The pellet hopper of our printer stands on a box that hangs on the outside of a corner post. Your part is the box's rear wall.

Measure x outward from the post's face, y rearward from the box's middle plane, and z from its lower edge. A 4 mm steel top plate, 300 long and 172 wide, lies on the wall from z = 470 and is welded to it. A removable cover closes the box at x = 300. Post and cover both have holes for M5 screws at y = 68, z = 60 and 414. The post's screws come from inside the machine, the cover's from outside, and nobody can hold a nut.

Inside, the wall carries an air valve centred at x = 230, z = 230 and a regulator at x = 160, z = 100. Each has two M4 threads in its back, 34 mm apart and level.

The full hopper presses down with 300 N, 235 mm out, half of it on this wall. Indoor use; 120 a year.

The wall needs a face toward the post and one toward the cover, so it becomes a channel: 300 mm long, 470 mm high, with a 30 mm flange at each end. Its outer face is flush with the top plate's edge at y = 86. The screw holes then lie 18 mm in from that face, in the flat of the flanges.

Each flange has two 6.4 mm holes for M5 self-clinching nuts, as the screws must find a fixed thread from either side.

The wall's share is 150 N at 235 mm, or 35 N m. Over screws 354 mm apart that is a pull of about 100 N, little for M5. The 2 mm sheet stands on edge under this load.

Four 4.5 mm holes take the M4 screws of valve and regulator from behind. Steel DC01 is laser cut, folded twice and powder coated; no tool is needed.

The part in build123d (millimetres):

```python
"""Feeder back. Outward from the post is -x here, so the brief's x = 300 is x = -300; y and z are the brief's."""

from build123d import *

X, Y, Z = Vector(1, 0, 0), Vector(0, 1, 0), Vector(0, 0, 1)
SIDES = (-1, 1)
CLEARANCE = {3: 3.4, 4: 4.5, 5: 5.5, 6: 6.6, 8: 9}
CLINCH_HOLE = 6.4
POST_T = 2
POST_RETURN = 30
FEEDER_W, FEEDER_D, FEEDER_Z, FEEDER_TOP = 302, 172, 250, 724
FEEDER_H, FEEDER_TOP_T = FEEDER_TOP - FEEDER_Z, 4
FEEDER_SCREWS = [(s * (FEEDER_D / 2 - 18), z) for s in SIDES for z in (60, FEEDER_H - 60)]
AIR_UNIT_W = 48
AIR_UNIT_PITCH = 34
ELBOW_OUT = 11
VALVE_AT = (-230, 230)
REGULATOR_AT = (VALVE_AT[0] + AIR_UNIT_W + 2 * ELBOW_OUT, 100)


def outline(points, plane=Plane.XY):
    """A closed outline through (x, y) or (x, y, corner radius)."""
    with BuildSketch() as s:
        with BuildLine():
            Polyline(*[p[:2] for p in points], close=True)
        make_face()
        for radius in sorted({p[2] for p in points if len(p) > 2 and p[2]}):
            fillet([s.vertices().sort_by_distance((*p[:2], 0))[0] for p in points if p[2:] == (radius,)], radius)
    return plane * s.sketch


def folded(points, t, plane=Plane.XY):
    """The section of a folded sheet. The points follow one face, and the metal lies to their left."""
    line = [Vector(p) for p in points]
    left = [Z.cross((b - a).normalized()) for a, b in zip(line, line[1:])]
    near, far = [], []
    for p, before, after in zip(line, [left[0], *left], [*left, left[-1]]):
        q, turn = p + (before + after) * (t / (1 + before.dot(after))), before.cross(after).Z
        radii = (0, 0) if abs(turn) < 1e-6 else (2 * t, t) if turn > 0 else (t, 2 * t)
        near.append((p.X, p.Y, radii[0]))
        far.append((q.X, q.Y, radii[1]))
    return outline(near + far[::-1], plane)


def boss(points, way, d, length, mode=Mode.ADD):
    with Locations([Plane(Vector(p), z_dir=way) for p in points]):
        Cylinder(d / 2, length, align=(Align.CENTER, Align.CENTER, Align.MIN), mode=mode)


def drill(points, way, d, depth):
    """Holes that start at the points. A tapped hole is drawn at its thread's major diameter."""
    boss(points, way, d, depth, Mode.SUBTRACT)


def feeder_wall(side):
    """Front or back of the feeder's case, with flanges toward the post (x = 0) and toward the cover."""
    far, face, edge = POST_T - FEEDER_W, side * FEEDER_D / 2, side * (FEEDER_D / 2 - POST_RETURN)
    extrude(folded([(0, edge), (0, face), (far, face), (far, edge)][::side], POST_T), FEEDER_H - FEEDER_TOP_T, Z)
    drill([(0, y, z) for y, z in FEEDER_SCREWS if y * side > 0], -X, CLINCH_HOLE, FEEDER_W)


with BuildPart() as p:
    feeder_wall(1)
    drill([(x + s * AIR_UNIT_PITCH / 2, FEEDER_D / 2, z) for x, z in (VALVE_AT, REGULATOR_AT) for s in SIDES], -Y, CLEARANCE[4], POST_T)

result = p.part
```
